Datum: the centre of the nut, on the axis of an M4 × 0.7 lead screw.
- Job: turn the screw's motion into the swing of a drone's landing leg, through two links.
- Links: one each side, 3 mm thick, from 5.1 to 8.1 mm off centre. Their eyes are 8 mm, chamfered 0.8 mm on the inner face, and must turn on the nut.
- Guides: aluminium grooves 8 mm wide, from 8.4 to 11.9 mm off centre. They keep the nut from turning, and their ends stop it.
- Worst load: a landing pushes 3,070 N through the links, square to the screw, into the grooves.
- Stroke: 24.9 mm, greased.
- Room along the screw: 6.6 mm each way from the centre.
- 20 a year.

Each side carries 1,535 N from a link at 6.6 mm to a groove at 10.05 mm. That bends the trunnion with 1,535 × 3.45 = 5,300 N·mm.

The trunnions fill the 8 mm eyes and grooves with 0.06 mm of play: 7.94 mm. The bending stress is 5,300 / 49.1 = 108 MPa. A 0.8 mm radius at the root, which the links' chamfers clear, keeps the notch factor to about 1.7, so the peak is 184 MPa. Brass C360 yields near 300 MPa. It also slides well on both steel thread and aluminium groove.

- The body is 11 mm across and 10 mm wide. It leaves 1.1 mm of room along the screw and gives 11 mm of thread.
- Overall length is 23.4 mm, 0.2 mm short of each groove's bottom.

Everything but the cross thread is round about one axis, so the nut is turned from bar, one trunnion in each chucking, then drilled and tapped in a jig.

The part in build123d (millimetres):

```python
"""Trunnion nut."""

from build123d import *

LEAD_IN = 0.3
SCREW_D = 4
NUT_D, NUT_W, NUT_L = 11, 10, 23.4
TRUNNION_D, TRUNNION_PLAY, TRUNNION_ROOT_R = 8, 0.06, 0.8  # a landing bends each trunnion between its link and its groove

with BuildPart() as nut:
    Cylinder((TRUNNION_D - TRUNNION_PLAY) / 2, NUT_L)
    chamfer(nut.edges().filter_by(GeomType.CIRCLE), LEAD_IN)
    Cylinder(NUT_D / 2, NUT_W)
    roots = nut.edges().filter_by(GeomType.CIRCLE).filter_by_position(Axis.Z, -NUT_W / 2, NUT_W / 2).sort_by(SortBy.RADIUS)[:2]
    fillet(roots, TRUNNION_ROOT_R)
    with Locations(Plane.YZ):
        Hole(SCREW_D / 2)

result = nut.part
```
